Four vertical pins join the links of a jib arm. Each carries two taper roller bearings that sit in a turning knuckle.

Heights from the lower fork plate's top face:
- Lower fork: bore 30 mm, from −12 to 0. A spacer ring lies on it, up to 6.
- Bearing inner rings: bore 30 mm, at 6 to 23 and 77 to 94.
- Upper fork: bore 38 mm, from 100 to 120. Below it a 38 mm shaft seal runs on the pin, from 94.3 to 98.3.
- A cap bears on the lower fork at −12. An M10 screw through it pulls the pin down; a shim ring of about 1 mm between cap and pin sets the preload.
- The pin must press on the upper ring's outer face, and come out upward.
- Worst load: a tilting couple of 2.0 kN·m.

240 a year.

One shoulder does most of the work. The shank is 29.97 mm up to a height of 94; above it the head is 37.96 mm and ends flush with the upper fork at 120. The shoulder presses on the upper bearing ring, and the head slides in the fork's bore, so tightening the screw loads the bearings and doesn't bend the forks.

The lower end stops at −11, which leaves the 1 mm for the shim. The M10 thread is 24 mm deep.

With a plain top, nothing would hold the pin while that screw is tightened: it is round, slides in both forks and presses on a ring that rolls, so it would turn with the screw before the screw is tight. A slot 6 mm wide and 5 mm deep is therefore milled across the head's top. The head is flush, so the bar that holds it has to fit inside the fork's 38 mm bore: a piece of 30 x 5 flat steel, stood on end.

The forks hold the pin 116 mm apart: 2.0 kN·m / 0.116 = 17.2 kN. At the upper bearing, 24.5 mm from the fork's middle, that bends the shank with 422 N·m, or about 160 MPa. Pre-hardened 42CrMo4 has ample strength for this and needs no hardening after turning. Shank and head are turned in one chucking, so they run true to each other.

The part in build123d (millimetres):

```python
"""Pivot pin."""

from collections import namedtuple
from build123d import *

UP = (0, 0, 1)
PITCH = {3: 0.5, 4: 0.7, 5: 0.8, 6: 1, 8: 1.25, 10: 1.5, 12: 1.75, 16: 2}
Holes = namedtuple("Holes", "d points way depth kind sink pitch", defaults=("plain", 0, None))


def stepped(start, *steps, edge=0.5, inside=False):
    """A turned outline (diameter, z) from steps (diameter, up to z), with each proud edge chamfered."""
    points, z0, into = [], start, 2 * edge * (1 if inside else -1)
    proud = lambda d, k: not 0 <= k < len(steps) or (steps[k][0] - d) * into / edge > 4 * edge
    for k, (d, z1) in enumerate(steps):
        points += [(d + into, z0), (d, z0 + edge)] if proud(d, k - 1) else [(d, z0)]
        points += [(d, z1 - edge), (d + into, z1)] if proud(d, k + 1) else [(d, z1)]
        z0 = z1
    return points


LINK_H = 100
KNUCKLE_GAP = 1
FORK_T = 20
PIVOT_D = 30
PIVOT_HEAD = 38
TAPER = (55, 17)
SEAT_DEPTH = 22
CONE_Z = KNUCKLE_GAP + SEAT_DEPTH - TAPER[1]
PIVOT_CAP_T = 8
PIVOT_SHIM = (20, 28, 1)
PIVOT_PIN = stepped(PIVOT_CAP_T - FORK_T + PIVOT_SHIM[2], (PIVOT_D - 0.03, LINK_H - CONE_Z), (PIVOT_HEAD - 0.04, LINK_H + FORK_T), edge=1)
PIVOT_TAP = Holes(10, [(0, 0, PIVOT_PIN[0][1])], UP, 24, "blind")
PIVOT_SLOT = (6, 5)  # width, depth; a flat bar in it holds the pin while the screw is tightened


def at(point, way=UP, across=None):
    return Plane(origin=point, z_dir=way, x_dir=across).location


def pins(d, points, way, length, mode=Mode.ADD):
    with Locations(*[at(p, way) for p in points]):
        Cylinder(d / 2, length, align=(Align.CENTER, Align.CENTER, Align.MIN), mode=mode)


def bores(d, points, way, depth):
    pins(d, points, way, depth, Mode.SUBTRACT)


def outline(points, r=0, plane=Plane.XY):
    turn = sum(a[0] * b[1] - b[0] * a[1] for a, b in zip(points, [*points[1:], points[0]]))
    with BuildSketch(plane) as sketch:
        Polygon(*(points if turn > 0 else points[::-1]), align=None)
        if r:
            fillet(sketch.vertices(), r)
    return sketch.sketch


def spin(points, mode=Mode.ADD):
    """Revolves a half section (r, z) about z."""
    revolve(outline(points, plane=Plane.XZ), Axis.Z, mode=mode)


def turned(outside, bore=None):
    bore = bore or [(0, outside[0][1]), (0, outside[-1][1])]
    spin([(d / 2, z) for d, z in outside + bore[::-1]])


def core(holes):
    """Diameter and depth of the drilled hole under a thread."""
    pitch = holes.pitch or PITCH[holes.d]
    return round((holes.d - pitch) * 10 + 0.01) / 10, holes.depth + 2 * pitch * (holes.kind == "blind")


def drill(*sets):
    for holes in sets:
        bores(holes.d, holes.points, holes.way, holes.depth)
        if holes.kind == "blind":
            bores(core(holes)[0], holes.points, holes.way, core(holes)[1])
        if holes.sink:
            with Locations(*[at(p, holes.way) for p in holes.points]):
                Cone(holes.sink / 2, holes.d / 2, (holes.sink - holes.d) / 2, align=(Align.CENTER, Align.CENTER, Align.MIN), mode=Mode.SUBTRACT)


with BuildPart() as pin:
    turned(PIVOT_PIN)
    drill(PIVOT_TAP)
    with Locations((0, 0, PIVOT_PIN[-1][1])):
        Box(2 * PIVOT_HEAD, PIVOT_SLOT[0], 2 * PIVOT_SLOT[1], mode=Mode.SUBTRACT)

result = pin.part
```
